Two elevons a year are needed, one for each side of an aircraft that stands on its tail and steers in its propeller's wash. Measured from the hinge line and the aircraft's centre, the surface must reach the ground 125.2 mm behind the hinge, end at the wing tip at x 345, and leave 1.5 mm free behind the hinge line. It swings 35° each way. A rudder on the centre line, hinged 74.7 mm further back, swings 30° each way and sweeps out to x 26.8 near the ground. A polypropylene hinge film is welded along the front edge, and the weld needs a steel bar behind it. Control horns clamp both faces with two 2 mm screws at x 45.5 and 53.5, 7.6 mm behind the hinge, round a 13 x 5 mm block set in the surface. The servo can apply 0.11 N m.

The film must weld to the surface, so the surface is polypropylene too: 3 mm twin-wall sheet, routed to outline, about 20 g.

The chord is 38 whole flutes plus one web, 123.7 mm. The front edge therefore ends on a web, and the first flute is whole and takes the steel bar that backs the skin during welding.

The inner edge slants from x 5 at the front to x 29.5 at the ground. The rudder swings widest where it nears the ground, and there it passes with 1.4 mm to spare; nearer the hinge the surface keeps more of its width in the wash. The outer rear corner is clipped 39 x 39 mm.

A 14.65 x 5.3 mm slot holds the block between the horns, so the screws don't crush the flutes. Both faces are alike, so the same piece, turned over, fits the other side.

The part in CadQuery (millimetres):

```python
"""Elevon, lying flat: x runs out from the aircraft's centre, y forward from the edge on the ground. The hinge line is at y 125.2."""

import cadquery as cq
from math import radians, tan

SHEET = 3
FACE = SHEET / 2
FLUTE = 3.25
SKIN, WEB = 0.2, 0.2
SLOT_PLAY = 0.3  # across the slot, for the block between the horns
CORNER = 1.1
ELEVON_FLUTES = 38
ELEVON_CHORD = ELEVON_FLUTES * FLUTE + WEB
HINGE_GAP = FLUTE - WEB
ELEVON_Z = ELEVON_CHORD + HINGE_GAP / 2
SPAN = 690
TIP = SPAN / 2
TIP_CLIP = 39
ELEVON_ROOT, ELEVON_ROOT_AFT = 5, 29.5
ARM_Z = 27
SERVO_X = 13.5
LINE_X = SERVO_X + ARM_Z
HORN_T = 2
HORN_FRONT = 20
FOOT_WIDTH = 10
FOOT_SETBACK = 3
FOOT_MIDDLE = (HORN_T * tan(radians(HORN_FRONT)) - FOOT_WIDTH) / 2 - FOOT_SETBACK
HORN_SCREWS = (6, 14)
SPACER_LENGTH, SPACER_WIDTH = 13, 5  # a sawn block in the sheet between the feet, so that the screws don't crush the flutes
SPACER_X = sum(HORN_SCREWS) / 2
ELEVON_SPACER = LINE_X - HORN_T / 2 + SPACER_X
SPACER_SLOT = (SPACER_LENGTH + 1.5 * CORNER, SPACER_WIDTH + SLOT_PLAY)


def twin_wall(sheet):
    flutes = (
        cq.Workplane("YZ")
        .pushPoints([((k + 0.5) * FLUTE + WEB / 2, 0) for k in range(ELEVON_FLUTES)])
        .rect(FLUTE - WEB, SHEET - 2 * SKIN)
        .extrude(SPAN, both=True)
    )
    return sheet.cut(flutes)


def make_elevon():
    slot = (
        cq.Workplane("XY")
        .box(*SPACER_SLOT, SHEET)
        .edges("|Z")
        .fillet(CORNER)
        .translate((ELEVON_SPACER, ELEVON_Z + FOOT_MIDDLE, 0))
    )
    sheet = (
        cq.Workplane("XY")
        .polyline([(ELEVON_ROOT_AFT, 0), (TIP - TIP_CLIP, 0), (TIP, TIP_CLIP), (TIP, ELEVON_CHORD), (ELEVON_ROOT, ELEVON_CHORD)])
        .close()
        .extrude(FACE, both=True)
        .cut(slot)
    )
    return twin_wall(sheet)


result = make_elevon()
```
